Please draw the arm through which a link turns the swivel spindle of a cassette stage by 45 degrees. Origin: the spindle's axis, at the end of the front spacer; X right, Y up, depth backward.

The spindle is 12 mm with a flat 1 mm deep facing +X, from depth 2 to 20. A second spacer stands at depth 22, and both spacers are clamped against your part. It turns in a fork whose floor lies 15 mm below the axis and whose eyes stand 2 mm beyond each spacer end.

The link's ball has its centre at X 31, Y 37, depth 22.5. Its stud points forward: the shoulder is 11 mm from the ball's centre, followed by a pilot 8 mm across and 4 mm long, tapped M5.

The link normally pulls lightly. If the cradle is blocked it can reach 800 N as the lift starts and 1,520 N near upright, across the spindle's axis. The angle must be set at assembly without play. Quantity: 40 a year.

Two places fix the crank: a 12 mm spindle, and a ball 48.3 mm from its axis (√(31² + 37²)). I mill it from 6061 in one piece, from the stepped side, and ream the bore.

The hub is 22 mm deep, so the spacers clamp it, and its 12.5 mm radius clears the fork's floor by 2.5 mm. The arm steps back to 11.5 mm, which puts the ball at depth 11.5 + 11 = 22.5. The stud's pilot sits in an 8 mm recess, and a countersunk M5 screw holds it from the front.

The arm is weakest at the stud, where it is 20.9 mm high, less 11.2 for the countersink. Even if all 1,520 N bent it there across its thickness, 16.75 mm off its middle, the stress is 1,520 × 16.75 / 214 = 119 MPa.

Two M6 set screws, 10 mm apart, press on the spindle's flat. They take out play and seat the crank on the flat. They are also the weak point: with the cradle blocked near upright I expect them to slip before the arm suffers.

CAD program (FreeCAD, mm):

```python
"""Crank right."""

import FreeCAD as App
import Part
from FreeCAD import Vector

X = Vector(1, 0, 0)
Z = Vector(0, 0, 1)
CLEAR = {2.5: 2.9, 3: 3.4, 4: 4.5, 5: 5.5, 6: 6.6}
SUNK_HEAD = 2.24
LEAD_IN, SMALL_LEAD_IN = 0.4, 0.3
SHAFT_D = 12
DEPTH_PLAY = 0.5  # under the tip of a dowel or pilot
SWIVEL_Z = 97
CRANK_BALL = Vector(31, 78, 134)
STUD_H = 11
STUD_PILOT_D = 8
STUD_PILOT_L = 4
WAVE_T = 1  # fitted height of the wave spring
BLOCK_Y = (40.5, 91.5)
REAR_FLANGE_Y = BLOCK_Y[1] + WAVE_T  # the rear swivel bearing floats, on a wave spring under its flange
CRANK_T, CRANK_W, CRANK_TOP, CRANK_SCREW_GAP = 22, 25, 145, 10
CRANK_Y = (BLOCK_Y[0] + REAR_FLANGE_Y - CRANK_T) / 2


def across(width):
    return -width / 2, width / 2


def corners(shape, *spots):
    """Upright edges of the shape at the x, y spots."""
    return [
        e for e in shape.Edges
        if e.BoundBox.ZLength > 1
        and any((e.CenterOfMass - Vector(x, y, e.CenterOfMass.z)).Length < 0.01 for x, y in spots)
    ]


def block(xs, ys, zs):
    return Part.makeBox(xs[1] - xs[0], ys[1] - ys[0], zs[1] - zs[0], Vector(xs[0], ys[0], zs[0]))


def drill(shape, point, out, diameter, depth):
    return shape.cut(Part.makeCylinder(diameter / 2, depth, point, -out))


def sink(shape, point, out, hole, top):
    return shape.cut(Part.makeCone(top / 2, hole / 2, (top - hole) / 2, point, -out))


def countersink(shape, point, out, size, depth):
    shape = drill(shape, point, out, CLEAR[size], depth)
    return sink(shape, point, out, CLEAR[size], SUNK_HEAD * size)


def seat(shape, point, out, diameter, depth, lead_in=LEAD_IN):
    shape = drill(shape, point, out, diameter, depth)
    return sink(shape, point, out, diameter, diameter + 2 * lead_in)


def make_crank_right():
    ball, lug_t, half = (CRANK_BALL.x, CRANK_BALL.z - SWIVEL_Z), CRANK_BALL.y - STUD_H - CRANK_Y, CRANK_W / 2
    top = CRANK_TOP - SWIVEL_Z
    spots = [(half, 0), (half, 14), (ball[0] + 7, ball[1] - 5), (ball[0] + 7, top), (-half, top), (-half, 0)]
    points = [Vector(x, y, -CRANK_T) for x, y in spots]
    outline = [Part.LineSegment(a, b).toShape() for a, b in zip(points, points[1:])]
    outline.append(Part.Arc(points[-1], Vector(0, -half, -CRANK_T), points[0]).toShape())
    crank = Part.Face(Part.Wire(outline)).extrude(Vector(0, 0, CRANK_T))
    crank = crank.makeFillet(7, corners(crank, *spots[1:4]))
    crank = crank.cut(block((half, 50), (0, 60), (-CRANK_T, -lug_t)))

    crank = seat(crank, Vector(0, 0, 0), Z, SHAFT_D, CRANK_T)
    crank = sink(crank, Vector(0, 0, -CRANK_T), -Z, SHAFT_D, SHAFT_D + 2 * LEAD_IN)
    crank = countersink(crank, Vector(*ball, 0), Z, 5, lug_t)
    crank = seat(crank, Vector(*ball, -lug_t), -Z, STUD_PILOT_D, STUD_PILOT_L + DEPTH_PLAY, SMALL_LEAD_IN)
    for z in across(CRANK_SCREW_GAP):  # set screws on the spindle's flat
        crank = drill(crank, Vector(half, 0, z - CRANK_T / 2), X, 6, half)
    return crank.removeSplitter()


result = make_crank_right()
Part.show(result)
```
